A red position lamp shines out through the left side of the drone's nose, and this part is its window. The nose skin is 1.1 mm thick; at the opening it curves from rear to front and is straight from bottom to top. Its opening is a wedge with corners at x 774.5, z 43; x 858, z 36.5; and x 778, z 55.5 (mm, x forward from the tail, z up from the rear body's side edge), each rounded to 1 mm.

The lamp board, 44 x 13 mm, stands behind it at x 817, z 42, facing outward, 12 mm from the aircraft's middle. Just below the opening a joining strip is bonded inside the skin; its top lies at about z 42.1 at the opening's rear end and slopes down to about z 35 at x 840. A frame at x 790 to 793 leaves free all that is more than 25.5 mm out and above z 39.5. The part goes in from inside, sees rain and sun, and carries only air pressure. 150 a year.

Light has to pass and come out red, so I print the lens in clear red resin; the colour is in the material and needs no filter. Sun makes such resin yellow and brittle, though, so its visible face gets a clear UV-blocking lacquer after curing; the flange is masked meanwhile, so that the glue grips bare resin. Its supports stand on the back, which keeps the visible face clean.

The lens fills the wedge with 0.2 mm of play all round and follows the nose's curve, 0.8 mm behind the outer surface. Behind the skin it spreads into a flange about 1.7 mm thick for the glue. That flange laps the opening by about 3 mm at the rear and 2 mm along the top. Below, the joining strip leaves just 0.9 mm at the rear end, but nearly 3 mm near the point. The flange's lower edge therefore slopes down to z 34.5 in front, half a millimetre or more above the strip, which gives 1 mm of lap at x 800 and 2 mm at x 840. If it ended at z 36.5, level with the opening's point, it would lap by only 0.25 to 0.45 mm, which the play can nearly use up, and rain could get past. Behind x 800 the lap still shrinks to about 0.3 mm, so the gap under the lens is filled with glue there. In front it runs some 6 mm past the opening's rounded point. The back lies 3 mm under the nose's surface, clear of the frame.

The part in CadQuery (millimetres):

```python
"""Left lens. Its visible face is lacquered against UV after curing."""

import cadquery as cq

BODY = (42, 0, 29.5, 17.5, 25, 19.5, 26.5, -35)
FORE_ROWS = [
    (420, *BODY),
    (450, *BODY),
    (480, 42, 0.5, 29.5, 18.5, 25, 20.5, 28, -33.5),
    (510, 42, 4.5, 29.5, 23, 25, 25.5, 34, -28),
    (540, 42, 14, 29.5, 32, 25, 34.5, 43.5, -19),
    (570, 42, 25, 29.5, 42, 25, 44.5, 53.5, -9.5),
    (600, 42, 34, 30, 51.5, 25.5, 54, 63.5, -1.5),
    (630, 42, 39.5, 31, 59.5, 26.5, 62, 72.5, 2.5),
    (660, 42, 43.5, 32, 65.5, 27.5, 68, 79.5, 3.5),
    (690, 42, 45.5, 33, 68.5, 28, 71.5, 84.5, 2.5),
    (720, 42, 44.5, 33.5, 68.5, 28.5, 71.5, 86.5, 1),
    (750, 40.5, 41, 33.5, 64.5, 27.5, 68.5, 85, 0),
    (780, 37, 37.5, 31.5, 58.5, 25, 63, 79.5, 0),
    (810, 31, 34, 26.5, 52, 20.5, 56.5, 71, 2),
    (840, 23, 31, 19.5, 44.5, 15, 48, 59.5, 5.5),
    (870, 13, 28, 11, 36, 8, 37.5, 44.5, 12.5),
    (895, 3.5, 25, 3, 27, 2, 27.5, 29, 21.5),
]
CROWN = 0.6  # control points of the crown, as a part of its half width
SKIN = 1.1
GLUE_LINE = 0.18
BOND = SKIN + GLUE_LINE  # depth under the outer face of all that is bonded to the skin
LENS = [(774.5, 43), (858, 36.5), (778, 55.5)]
LENS_R = 1  # at every corner, the flange's too
LENS_FLANGE = [(771.5, 43), (852, 34.5), (852, 40), (775.5, 58.5)]  # its lower edge slopes down just above the joining strip
LENS_RECESS, LENS_BACK = 0.8, 3
SOCKET_PLAY = 0.2
FAR = 200  # the side outlines are drawn out so far, well past the skin


def side_prism(points, radius, grow=0):
    """An outline in side view, drawn out to the left from the middle."""
    outline = cq.Workplane("XZ").polyline(points).close()
    if grow:
        outline = outline.offset2D(grow)
    return outline.extrude(-FAR).edges("|Y").fillet(radius + grow)


def hull_outline(row, depth=0, lip=0):
    """The upper half of the fuselage's section at that depth under the outer face. It ends at the side edge, or lip beyond it."""
    x, w, z, shoulder_w, shoulder_z, foot_w, foot_z, top, _ = row
    across, up = 1 - 1.15 * depth / w, 1 - depth / (top - z)
    w = w * across
    shoulder, foot = (shoulder_w * across, z + (shoulder_z - z) * up), (foot_w * across, z + (foot_z - z) * up)
    crown = (foot[0] * CROWN, foot[1] + (top - depth - foot[1]) * 4 / 3)
    outline = (
        cq.Workplane("YZ", origin=(x, 0, 0))
        .moveTo(w, z)
        .lineTo(*shoulder)
        .lineTo(*foot)
        .bezier([foot, crown, (-crown[0], crown[1]), (-foot[0], foot[1])])
        .lineTo(-shoulder[0], shoulder[1])
        .lineTo(-w, z)
    )
    if lip:
        outline = outline.lineTo(-w - lip / 5, z - lip).lineTo(w + lip / 5, z - lip)
    return outline.close().val()


def hull(depth=0, lip=0):
    """All that lies deeper than depth in the upper half of the fuselage's fore part."""
    return cq.Workplane(obj=cq.Solid.makeLoft([hull_outline(row, depth, lip) for row in FORE_ROWS]))


flange = side_prism(LENS_FLANGE, LENS_R).intersect(hull(BOND))
window = side_prism(LENS, LENS_R, -SOCKET_PLAY).intersect(hull(LENS_RECESS))

result = flange.union(window).cut(hull(LENS_BACK, 2))
```
